We need the inductor of a 600 W matching network at 13.56 MHz: 2.5 microhenry, carrying up to 23 A into a load of 1.1 ohm. Only air cools it.

Datum is the point midway between its two terminals, level with the floors of their sockets; x right, y back, z up. The sockets are brass, open upward, 6.2 mm in bore and 12 mm deep, with a set screw each. They stand at (40, -34) and (-40, 34).

Two capacitor rotors of 45 mm radius turn about axes along y, at x = ±90, z = 10. Their vanes lie behind y = -20 on the right, and in front of y = 25 on the left. Beside the terminals, their fixed plates reach in to x = ±33, below z = 8. The earthed lid is at z = 151. A live screw head at x = 0, z = 67 ends at y = -47, and can differ from the inductor by 6.4 kV peak. The inductor stands on its terminals alone. One per machine, 30 a year.

At 13.56 MHz the current runs in the outer 0.02 mm of the metal, so a tube conducts as well as a rod. This one is soft copper, 6 mm with a 1 mm wall, wound on a mandrel and silvered. It is stiff enough to stand on its own ends.

With 6.5 turns at 40 mm radius and 10.5 mm pitch, the inductance is 40² x 6.5² / (25.4 x (9 x 40 + 10 x 68)) = 2.6 microhenry. The half turn brings the ends out on opposite sides, over the sockets. The winding is left-handed: only then do both ends run downward.

At 23 A the coil has about 7 kV peak across it, or 1.1 kV a turn. The 4.5 mm between turns would stand over ten.

The ends are 86 mm long. They hold the winding 30 mm from the rotors and 22 mm below the lid, and its front stays nearly 10 mm behind the live screw. Straight, the tube would have 0.09 ohm, but the turns crowd each other's current to one side, which nearly doubles that. That is about 0.16 ohm cold, but hot copper resists more: about 0.22 ohm at 23 A makes 116 W of heat. In still air the tube then runs about 200 K warmer than the air round it, which copper bears.

The part in CadQuery (millimetres):

```python
"""Coil. The origin is the middle of the winding, 86.2 mm above the datum; x points right, y down and z back."""

import cadquery as cq

CAP_X = 90
STATOR_AT = (50, -22)
COIL_TUBE, COIL_WALL, COIL_TURNS, COIL_PITCH, COIL_LEG = 6, 1, 6.5, 10.5, 86  # 2.5 microhenry
COIL_R = CAP_X - STATOR_AT[0]
COIL_END = COIL_PITCH * COIL_TURNS / 2

helix = cq.Wire.makeHelix(COIL_PITCH, 2 * COIL_END, COIL_R, center=cq.Vector(0, 0, -COIL_END), lefthand=True)
coil = (
    cq.Workplane("XZ", origin=(COIL_R, 0, -COIL_END))
    .circle(COIL_TUBE / 2)
    .circle(COIL_TUBE / 2 - COIL_WALL)
    .sweep(helix, isFrenet=True)
)
for end in coil.faces("%PLANE").vals():
    coil = coil.union(cq.Workplane(obj=cq.Solid.extrudeLinear(end, cq.Vector(0, COIL_LEG, 0))))

result = coil
```
